One lies on each side face of a sheet gripper's body. Its top edge stops the sheet's edge, and its face keeps a sliding guide block and a pin in their slot. Datum: centre of the body's rear face, z toward the jaws.

- Pad centre at z 130; the sheet's edge must be settable from 22 to 28 mm short of it.
- The jaw on the +x side opens by 45 degrees; the stop must span the mouth that this leaves, out to x 32.
- Four M5 screws at x ±11.25, z 65 and 80.5.
- The guide slot, 10 mm wide, z 49 to 83.1, must stay covered at every setting.
- Keep clear of air fittings, 13.5 mm across, at x ±13, z 35, and of sensor screws at x ±17.5, z 34.5.
- Knocks from sheet edges, oil, scale.
- 2,000 a year, for left and right.

A flat plate does both jobs, and a flat shape without countersinks can be turned over to serve either side. It is laser cut from 3 mm C45 and hardened, since sheet edges would notch soft steel.

Two slots, 5.5 mm wide, replace four round holes. Each is 27.5 mm between its end centres and holds two screws 15.5 mm apart, so the plate slides 12 mm. Its top edge moves from z 98.5 to 110.5, which puts the sheet's edge 31.5 to 19.5 mm from the pad's centre.

Below the screws the plate narrows to a tongue that passes between the air fittings. The tongue ends at z 33, and at z 45 with the plate fully up, still below the guide slot's end at 49. At the top, an ear runs out to x 40 on one side.

The model, in build123d:

```python
"""Side plate, drawn flat at its lowest setting: x is the brief's x, y is the brief's z, and z runs through the thickness."""

from build123d import *

PLATE_SCREW_X, PLATE_SCREW_Z = 11.25, (65, 80.5)
PLATE_T, PLATE_TOP, PLATE_FOOT, EAR_X, EAR_R = 3, 98.5, 33, 40, 5.5
PLATE_X = 20.5
PLATE_TONGUE = [(4.5, PLATE_FOOT, 3.5), (6.5, 42, 4), (PLATE_X, 50.5, 2)]  # it keeps the guide slot covered
PLATE_EAR = [(PLATE_X, 74, 30), (23.5, 87, 7), (EAR_X, PLATE_TOP - 2 * EAR_R - 0.2, EAR_R), (EAR_X, PLATE_TOP, EAR_R), (-PLATE_X, PLATE_TOP, EAR_R)]  # the ear carries the stop across the open jaw's mouth
PLATE_SLOT_W, PLATE_TRAVEL = 5.5, 12


def rounded(corners):
    """A face through corners (x, y, radius)."""
    with BuildSketch(mode=Mode.PRIVATE) as face:
        with BuildLine():
            Polyline([c[:2] for c in corners], close=True)
        make_face()
        for x, y, radius in corners:
            if radius:
                fillet(face.vertices().sort_by_distance((x, y, 0))[0], radius)
    return face.sketch


def mirrored(half):
    return half + [(-x, y, r) for x, y, r in reversed(half)]


low, high = PLATE_SCREW_Z[0] - PLATE_TRAVEL, PLATE_SCREW_Z[1]
with BuildPart() as plate:
    with BuildSketch():
        add(rounded(PLATE_TONGUE + PLATE_EAR + mirrored(PLATE_TONGUE)[len(PLATE_TONGUE):]))
        with Locations(*[(x, (low + high) / 2) for x in (-PLATE_SCREW_X, PLATE_SCREW_X)]):
            SlotCenterToCenter(high - low, PLATE_SLOT_W, rotation=90, mode=Mode.SUBTRACT)
    extrude(amount=PLATE_T)

result = plate.part
```
